Crews change the battery of a survey drone by hand, often in gloves, and plug two leads into fixed sockets. This part holds the sockets between two side frames, 66 mm apart inside and 3 mm thick, each with a slot 10.2 mm long and 3.2 mm high at the same level.

The drive's socket is 16 x 8 mm and 16 mm deep; the controls' is 10.2 x 5.2 mm and 12 mm deep. Both face forward, with their wires leaving aft. Leave at least 16 mm for a finger on both broad sides of each plug. A 9.8 mm wing tube crosses 20 mm above the slots' middle, 7 mm behind their front end. Allow 50 N of push or pull on a plug. We make 300 aircraft a year, with one holder in each.

Finger room settles the layout. With the sockets flat, one broad side of each plug faces down, and a finger has to reach it past the plugs: their widths take 26.2 mm of the 66, and three equal gaps would be 13.3 mm. On edge they take 13.2 mm, and the smallest gap becomes 16.4 mm. The taller collar then reaches 9.6 mm above the middle, about 5 mm below the wing tube.

A bar, 72 mm long, 10 mm deep and 3 mm high, passes through both frames and is glued there. With 50 N on the larger plug, 22 mm from one frame, the moment is 50 × 22 × 44 / 66 = 733 N mm. The socket cuts the bar through there, so the bar itself bears most just beside the collar: 50 × 22 × 38.4 / 66 = 640 N mm. Over 50 mm³ that is 13 MPa, fine for printed PA12. Round the socket, the collar's top and bottom walls have 2 × 1.5 × 17.3² / 6 = 150 mm³, and see 5 MPa. The bar also pulls at the middle of a side wall, with about 640 / 6.7 = 96 N. Alone, that 1.5 mm wall would bend at some 70 MPa, beyond PA12's 48, so the socket must be glued to both side walls over their full area.

Each socket is glued in a collar with 1.5 mm walls. A lip at the back takes the push when a plug goes in, and still lets the wires out. Bar, collars and lips come as one powder print, which needs no tool for 300 a year.

CAD program (CadQuery, mm):

```python
"""Socket holder. A bar between the side frames. The pack's two sockets are glued in its collars, against a lip."""

import cadquery as cq

PLY = 3  # height of the bar, the same as the frames' thickness
SKIN = 1.3  # thickness of the lip
GLUE = 0.1  # bond line
BAY_HALF = 36
XT60, XT30 = (16, 8, 16), (10.2, 5.2, 12)
XT60_X = 11
XT30_X = -12
HOLDER_DEEP = 10

collars = ((XT60_X, XT60), (XT30_X, XT30))
holder = (
    cq.Workplane("XY")
    .box(2 * BAY_HALF, HOLDER_DEEP, PLY, centered=(True, False, True))
    .edges("|Y")
    .chamfer(0.4)
)
for x, (high, wide, deep) in collars:
    aft = cq.Workplane("ZX", origin=(x, 0, 0))  # normal points aft
    holder = (
        holder.union(aft.rect(high + 3.2, wide + 3.2).extrude(deep + SKIN))
        .cut(aft.rect(high + 2 * GLUE, wide + 2 * GLUE).extrude(deep))
        .cut(aft.rect(high - 1.4, wide - 1.4).extrude(deep + SKIN))
    )
mouths = holder.faces("<Y").val().innerWires()
holder = holder.newObject([edge for wire in mouths for edge in wire.Edges()]).chamfer(0.4)

result = holder
```
